The flight computer of a small quadrotor must hang under the body on soft mounts, and this piece holds the mounts. Datum: centre of the body's underside, y forward, z up, mm.

It is held by M3 screws at (±27, −11) and (±27, 25), its top 4 below the body. Four silicone ball dampers hang at (±33, 44) and (±17, −23). The top of each ball is at z −15. Above it comes a neck 5 across and 3 long, then a flange 7.5 across, which is pulled through its hole from below. Together they carry 45 g.

Two adhesive antennas, 14 × 12, need upright faces at x ±41, centred on y 2 and z −15, looking inward at the computer. The computer's sides also want some protection from knocks. Nothing may reach beyond x ±50. Five a year, for indoor use.

The dampers stand wider at the front than at the back, so I join them and the four screws with a frame of ribs 8 mm wide and 3 mm thick, with one cross rib. A full plate would only add mass over the computer.

Each damper gets a hanger 11 mm across that reaches down to z −15. Its hole is 5 mm at the bottom and opens through a cone to 8.4 mm, so the flange pulls through and then rests in the cone. The wider bore runs out at the top, where the flange can be reached.

The antenna faces are cheeks 20 mm wide, which also guard the computer's sides. They taper from 4 mm at the root, where a knock bends them most, to 2 mm at the edge.

It is printed in ABS upside down. Hangers and cheeks then rise from the flat frame.

CAD program (build123d, mm):

```python
"""Computer bracket. Frame under the body, with a hanger for each damper and a guard cheek on each side.

z = 0 is 40 below the body's underside, so heights here are 40 more than in the brief.
"""

from build123d import *

M3_CLEAR = 3.4
BODY_BOTTOM = 40
BRACKET_BOSSES = [(x, y) for x in (-27, 27) for y in (-11, 25)]
SPACER_H, BRACKET_T, BRACKET_RIB = 4, 3, 8
BRACKET_TOP = BODY_BOTTOM - SPACER_H
BRACKET_BOTTOM = BRACKET_TOP - BRACKET_T
DAMPERS = [(-33, 44), (33, 44), (17, -23), (-17, -23)]
DAMPER_H = 8
DAMPER_NECK, DAMPER_GRIP, DAMPER_FLANGE = 5, 3, (7.5, 1.2)   # the neck's diameter and length
HANGER_D, HANGER_BORE = 11, 8.4
CHEEK_X, CHEEK_Y, CHEEK_W, CHEEK_BOTTOM = 41, 2, 20, 17
CHEEK_T, CHEEK_TIP_T = 4, 2                    # at the root and at the lower edge
HOLDER_BOTTOM = 14
DAMPER_TOP = HOLDER_BOTTOM + DAMPER_GRIP + DAMPER_H
UP = (Align.CENTER, Align.CENTER, Align.MIN)


def level(z):
    return Plane.XY.offset(z)


def at_height(points, z):
    return [(x, y, z) for x, y in points]


def bars(lines, width):
    """Lattice bars with round ends, each between two points."""
    with BuildSketch() as lattice:
        for a, b in lines:
            SlotCenterPoint((Vector(a) + Vector(b)) / 2, b, width)
    return lattice.sketch


left = sorted(p for p in BRACKET_BOSSES if p[0] < 0)
ring = [DAMPERS[0], left[1], left[0], DAMPERS[3]]
ring += [(-x, y) for x, y in reversed(ring)]
ribs = [*zip(ring, ring[1:]), (left[1], (-left[1][0], left[1][1]))]
with BuildPart() as bracket:
    with BuildSketch(level(BRACKET_BOTTOM)):
        add(bars(ribs, BRACKET_RIB))
        with Locations((0, CHEEK_Y)):
            Rectangle(2 * (CHEEK_X + CHEEK_T), CHEEK_W)
            Rectangle(-2 * left[0][0], CHEEK_W, mode=Mode.SUBTRACT)
    extrude(amount=BRACKET_T)
    with Locations(*at_height(DAMPERS, DAMPER_TOP)):
        Cylinder(HANGER_D / 2, BRACKET_TOP - DAMPER_TOP, align=UP)
    with Locations(*at_height(DAMPERS, DAMPER_TOP + DAMPER_GRIP + (HANGER_BORE - DAMPER_FLANGE[0]) / 2)):  # the damper's flange lies in this cone
        CounterSinkHole(DAMPER_NECK / 2, HANGER_BORE / 2, BRACKET_TOP - DAMPER_TOP, 90)
    with BuildSketch(Plane.XZ.offset(-CHEEK_Y)):
        Polygon((CHEEK_X, CHEEK_BOTTOM), (CHEEK_X + CHEEK_TIP_T, CHEEK_BOTTOM), (CHEEK_X + CHEEK_T, BRACKET_BOTTOM), (CHEEK_X, BRACKET_BOTTOM), align=None)
        mirror(about=Plane.YZ)
    extrude(amount=CHEEK_W / 2, both=True)
    fillet(bracket.edges().filter_by(Axis.X).group_by(Axis.Z)[0], 2)
    with Locations(*at_height(BRACKET_BOSSES, BRACKET_TOP)):
        Hole(M3_CLEAR / 2, BRACKET_T)

result = bracket.part
```
